This piece fastens a camera pod to the end of a tilting shaft. Left and right must be the same part. Distances run outward from the head's middle.

- Shaft: 20 mm in diameter, ends at 65 mm, with a flat at 62 mm that faces backward on both sides.
- Bearing: outer face at 45 mm, inner ring 23.8 mm across. Only that ring may be touched.
- Its fixed housing has a 32 mm bore out to 51 mm. Seal this gap with a 29 x 1.5 mm O-ring, at low drag.
- Pod wall: 52 to 55 mm, with a 32 mm hole and four countersunk M3 holes on a 41 mm circle.
- A 4 mm stop pin stands 20.5 mm above the axis on both sides, and takes 171 N.
- The camera begins at 70 mm.
- Pod: 0.8 kg. Indoors, drips. 400 a year.

I join everything in one turned piece of 6061. A spigot, 31.8 mm across, passes the pod's wall and enters the housing with 0.1 mm of play all round. Its groove leaves the O-ring 1.35 mm, a squeeze of 10%, for low drag. The end steps down to 23.8 mm for the last 0.5 mm, so it meets only the inner ring.

Inside the pod a flange, 48 mm across and 4 mm thick, takes the four M3 screws. It has two reamed pin holes, opposite each other. Turned over for the other side, the hub brings its second hole to the top, so one part serves both.

A boss, 30 mm across, runs on to 66 mm, 4 mm short of the camera. It holds the M4 set screw in 5 mm of wall. Bore, spigot and groove are all round the same axis, which suits the lathe.

The model, in build123d:

```python
"""Pod hub. z is the distance from the head's middle."""

from build123d import *

PRESS = 0.02  # taken off the pin holes, so that the stop pin is pressed in
BEARING_6804 = (20, 23.8, 32, 7)
STOP_PIN = (4, 10)
SHAFT_D = 20
HEAD_W = 96
TILT_BEARING_Y = 38
POD_Y = 88
POD_W = 72
POD_WALL = 3
POD_HUB_D = 48
POD_HUB_PCD = 41
POD_HUB_END = 65
POD_BOSS_R = 15
X, Y, Z = Vector(1, 0, 0), Vector(0, 1, 0), Vector(0, 0, 1)
DOWN = (Align.CENTER, Align.CENTER, Align.MAX)
CUT = Mode.SUBTRACT


def at(x, y, z, out=Z, across=None):
    """A place whose z points along out."""
    return Plane((x, y, z), x_dir=across or (Y if abs(out.X) > 0.9 else X), z_dir=out).location


def listed(places):
    return places if isinstance(places, list) else [places]


def grid(dx, dy, z=0):
    return [Pos(x, y, z) for x in sorted({-dx / 2, dx / 2}) for y in sorted({-dy / 2, dy / 2})]


def ring(d, count, z=0, start=45):
    return [Rot(0, 0, start + k * 360 / count) * Pos(d / 2, 0, z) for k in range(count)]


def outline(points, plane=Plane.XY, radius=0):
    with BuildSketch(plane) as sketch:
        with BuildLine():
            if radius:
                FilletPolyline(*points, radius=radius, close=True)
            else:
                Polyline(*points, close=True)
        make_face()
    return sketch.sketch


def half_section(points):
    """The (radius, z) section of a turned piece. A third number breaks that corner by so much."""
    corners = []
    for before, here, after in zip([points[-1], *points], points, [*points[1:], points[0]]):
        corner = Vector(*here[:2])
        corners += [corner + (Vector(*p[:2]) - corner).normalized() * here[2] for p in (before, after)] if len(here) > 2 else [corner]
    return outline(corners, Plane.XZ)


def hole(places, d, depth):
    with Locations(*listed(places)):
        Cylinder(d / 2, depth, align=DOWN, mode=CUT)


POD_SCREW_Y = POD_HUB_END - 3
POD_INSIDE = POD_Y - POD_W / 2 + POD_WALL
POD_SEAL_Y, POD_GLAND = HEAD_W / 2, 1.35  # a light squeeze, for little drag
HUB_PIN_HOLES = grid(0, POD_HUB_PCD, POD_INSIDE + 4)  # the upper one takes the stop pin

bore, spigot, nose = SHAFT_D / 2, BEARING_6804[2] / 2 - 0.1, TILT_BEARING_Y + BEARING_6804[3]
groove = BEARING_6804[2] / 2 - POD_GLAND
with BuildPart() as hub:
    revolve(half_section([(bore, nose, 0.4), (11.9, nose), (11.9, nose + 0.5), (spigot, nose + 0.5, 0.3), (spigot, POD_SEAL_Y - 1), (groove, POD_SEAL_Y - 1), (groove, POD_SEAL_Y + 1), (spigot, POD_SEAL_Y + 1),
                          (spigot, POD_INSIDE), (POD_HUB_D / 2, POD_INSIDE), (POD_HUB_D / 2, POD_INSIDE + 4, 0.3), (POD_BOSS_R, POD_INSIDE + 4),
                          (POD_BOSS_R, POD_HUB_END + 1, 0.3), (bore, POD_HUB_END + 1, 0.4)]), Axis.Z)
    hole(ring(POD_HUB_PCD, 4, POD_INSIDE + 4), 3, 4)
    hole(HUB_PIN_HOLES, STOP_PIN[0] - PRESS, 4)
    hole(at(POD_BOSS_R, 0, POD_SCREW_Y, X), 4, 6)

result = hub.part
```
